- Sets the speed of an air gripper by throttling one air way; it must also shut it. 20,000 a year.
- Datum: the edge of the seat, a 0.8 mm hole in aluminium; distances outward.
- The needle runs in a housing whose inner end is at 2.2 mm. From there it has a smooth 2.7 mm bore, 3.5 long, then an M2.5 x 0.35 thread up to its outer end at 9.2.
- The step between bore and thread must stop the needle from coming out.
- A 1.5 mm thick nut locks it on the outer end; a screwdriver turns it.
- Open area wanted: from about 0.01 to 0.06 mm², finely adjustable over at least two turns.
- Air at 0.6 MPa must not leak past it.

Such small areas need a slim taper. Mine grows from 0.73 to 0.79 mm over 1.2 mm, or 1 : 20. Just off shut, the gap in the 0.8 mm seat is 0.785 x (0.8² - 0.79²) = 0.012 mm², and each turn adds about 0.02. At nominal sizes the taper clears the seat, and a conical shoulder behind it does the shutting.

A 2.65 mm gland carries a 1.7 x 0.6 O-ring, squeezed by a quarter. Its flat outer face meets the housing's step after about 2.5 turns, or 0.9 mm, so the whole range lies on the taper. A 2.0 mm relief ends the thread and lets the gland reach that step.

Brass turns cleanly at this size and is nickel plated. The needle is 13.7 mm long, so its end, with a 0.4 mm slot, stands clear of the locknut even when shut.

CAD program (CadQuery, mm):

```python
"""Needle, outward along +z from its inner tip. When shut, the tip lies 1.2 mm inward of the seat's edge."""

import cadquery as cq

NEEDLE_THREAD = (2.5, 0.35)
NEEDLE_GROOVE = (1.8, 0.8)
EDGE = 0.3  # lead-in chamfer
NEEDLE_TIP_D, NEEDLE_ROOT_D, NEEDLE_TAPER, NEEDLE_STEM_D = 0.73, 0.79, 1.2, 1.3  # 1 : 20; the taper meters clear of the seat, and its conical shoulder shuts it
GLAND_D, GLAND_Z, GLAND_LAND = 2.65, 4.0, 0.6
NEEDLE_RELIEF_D, NEEDLE_RELIEF_W = 2.0, 0.8  # ends the thread, so that the gland reaches the housing's step
NEEDLE_THREAD_END, NEEDLE_L, NEEDLE_END_D = 12.5, 13.7, 1.8
NEEDLE_SLOT_W, NEEDLE_SLOT_DEPTH = 0.4, 0.7
NEEDLE_POINT = 0.15  # leads the tip into the seat
VALVE_CHAMFER = 0.2
GLAND_END = GLAND_Z + 2 * GLAND_LAND + NEEDLE_GROOVE[1]
NEEDLE_THREAD_Z = GLAND_END + NEEDLE_RELIEF_W


def half_section(points):
    """The section of a round piece about z, from (diameter, z) corners."""
    return cq.Workplane("XZ").polyline([(d / 2, z) for d, z in points]).close()


def groove(d, size, z):
    """Corners of a groove that starts at z in a face of diameter d, upward."""
    return [(d, z), (size[0], z), (size[0], z + size[1]), (d, z + size[1])]


thread = NEEDLE_THREAD[0]
needle = half_section([
    (0, 0), (NEEDLE_TIP_D, 0), (NEEDLE_ROOT_D, NEEDLE_TAPER), (NEEDLE_STEM_D, NEEDLE_TAPER + EDGE), (NEEDLE_STEM_D, GLAND_Z),
    (GLAND_D - 2 * VALVE_CHAMFER, GLAND_Z), (GLAND_D, GLAND_Z + VALVE_CHAMFER),
    *groove(GLAND_D, NEEDLE_GROOVE, GLAND_Z + GLAND_LAND), (GLAND_D, GLAND_END),
    (NEEDLE_RELIEF_D, GLAND_END), (NEEDLE_RELIEF_D, NEEDLE_THREAD_Z), (thread, NEEDLE_THREAD_Z),
    (thread, NEEDLE_THREAD_END - EDGE), (NEEDLE_END_D, NEEDLE_THREAD_END), (NEEDLE_END_D, NEEDLE_L), (0, NEEDLE_L),
]).revolve(360, (0, 0, 0), (0, 1, 0))
needle = needle.faces(">Z").edges().chamfer(VALVE_CHAMFER)
needle = needle.faces("<Z").edges().chamfer(NEEDLE_POINT)

slot = (
    cq.Workplane("XY", origin=(0, 0, NEEDLE_L - NEEDLE_SLOT_DEPTH))
    .rect(thread, NEEDLE_SLOT_W)
    .extrude(NEEDLE_SLOT_DEPTH)
)

result = needle.cut(slot)
```
